- Keeps toes from reaching under the front of a robot mower, yet lets grass through to be cut.
- Datum: the ground under the front caster's swivel axis; x forward.
- It hangs from two feet, 45 mm up, with holes for 3.5 mm thread-forming screws at x = 7 and 34, 63 mm to each side.
- The caster sweeps a circle of 51 mm radius inside it.
- The body above is 72 mm wide to each side and ends at x = 92; stay within it. The deck behind ends at x = -5.
- At least 20 mm of ground clearance.
- It may be driven against a stone with 90 N.
- Wet grass and grit, and it must survive being scraped. 30,000 a year.

Grass has to pass where a toe must not, which suggests a comb. The guard is a U round the caster, open to the rear, whose outer skirt comes down to 23 mm above the ground.

Nine notches divide the skirt. Each is 12 mm wide at its root, 36 mm up, and widens to about 19 mm at the bottom, so grass is let in and not pressed flat. Whether a test foot is kept out remains to be tried.

Inside, 56 mm to each side leaves the turning caster 5 mm. The front ends at x = 85, behind the body above.

PP-GF30 is tough when scraped. The section is a channel with a 2.5 mm top and a skirt 2.7 to 3.8 mm thick, open below so that it draws straight from the mould. Three ribs brace the front, where a stone strikes. Four screws pass up through the top.

The model, in CadQuery:

```python
"""Front guard. Here x counts from the mower's wheel axle, 297 mm behind the caster's swivel axis; z is the height above the ground."""

import math
import cadquery as cq

DRAFT, RIB_DRAFT = 1.0, 0.6
WALL, THIN = 3.0, 2.5
THIN_COVE = 1.2
CLEAR_D = 3.9
FRONT_GUARD, FRONT_GUARD_INSIDE = [(294, 0, 0), (294, 71, 2), (377, 71, 30), (383, 0, 400)], [(280, 0, 0), (280, 56, 0), (367, 56, 18), (372, 0, 400)]
FRONT_GUARD_Z, FRONT_GUARD_SCREWS = (23, 36, 45), [(x, y) for x in (304, 331) for y in (63, -63)]
FRONT_NOTCHES = [(381, 0, 0), (380, 28, 4), (373, 55, 35), (350, 70, 85), (325, 70, 90)]  # (x, y, heading)


def whole(half):
    """A symmetric outline from its left half; an end on the centre line without a radius is no corner."""
    half = [p for p in half if p[1] or p[2]]
    return [(x, -y, r) for x, y, r in half if y] + half[::-1]


def outline(corners, inset=0.0):
    """The face inside rounded corners."""
    wire = cq.Wire.makePolygon([cq.Vector(x, y, 0) for x, y, _ in corners], close=True)
    if inset:
        wire = wire.offset2D(-inset, "intersection")[0]
    face = cq.Face.makeFromWires(wire)
    for x, y, r in corners:
        if r > max(inset, 0):
            corner = min(face.Vertices(), key=lambda v: (v.Center() - cq.Vector(x, y, 0)).Length)
            face = face.fillet2D(r - inset, [corner])
    return face


def lean(height, draft=DRAFT):
    return abs(height) * math.tan(math.radians(draft))


def prism(corners, z0, z1, draft=DRAFT, inset=0.0):
    """An outline at z0, drawn up or down to z1 and narrowing by its draft."""
    solid = cq.Solid.extrudeLinear(outline(corners, inset), cq.Vector(0, 0, z1 - z0), draft)
    return cq.Workplane(obj=solid).translate((0, 0, z0))


tip, root, top = FRONT_GUARD_Z
notch = (
    cq.Workplane("XZ")
    .polyline([(-10, tip - 1), (10, tip - 1), (6, root), (-6, root)])
    .close()
    .extrude(7, both=True)
    .edges("|Y and >Z")
    .fillet(2)
)

guard = (
    prism(whole(FRONT_GUARD), top, tip, 2)
    .cut(prism(whole(FRONT_GUARD_INSIDE), tip, top, inset=-lean(top - tip)))
    .cut(prism(whole(FRONT_GUARD), tip, root + 2, inset=WALL + 0.5))
)

# the channel under the ring, and its ribs
ribs = (
    cq.Workplane(origin=(0, 0, top))
    .pushPoints([(375, y) for y in (-30, 0, 30)])
    .rect(30, 2)
    .extrude(root + 1 - top, taper=RIB_DRAFT)
)
channel = (
    prism(whole(FRONT_GUARD), tip, top - THIN, inset=WALL + 0.5)
    .cut(prism(whole(FRONT_GUARD_INSIDE), top, tip, inset=-THIN))
    .faces(">Z")
    .edges()
    .fillet(THIN_COVE)
    .cut(ribs)
)
guard = guard.cut(channel)

for x, y, heading in FRONT_NOTCHES + [(x, -y, -heading) for x, y, heading in FRONT_NOTCHES if y]:
    guard = guard.cut(notch.rotate((0, 0, 0), (0, 0, 1), heading - 90).translate((x, y, 0)))

rear = (
    cq.Workplane("XZ")
    .polyline([(280, tip - 1), (312, tip - 1), (305, root), (280, root)])
    .close()
    .extrude(80, both=True)
)
screws = cq.Workplane(origin=(0, 0, top - THIN)).pushPoints(FRONT_GUARD_SCREWS).circle(CLEAR_D / 2).extrude(THIN)

result = guard.cut(rear).cut(screws)
```
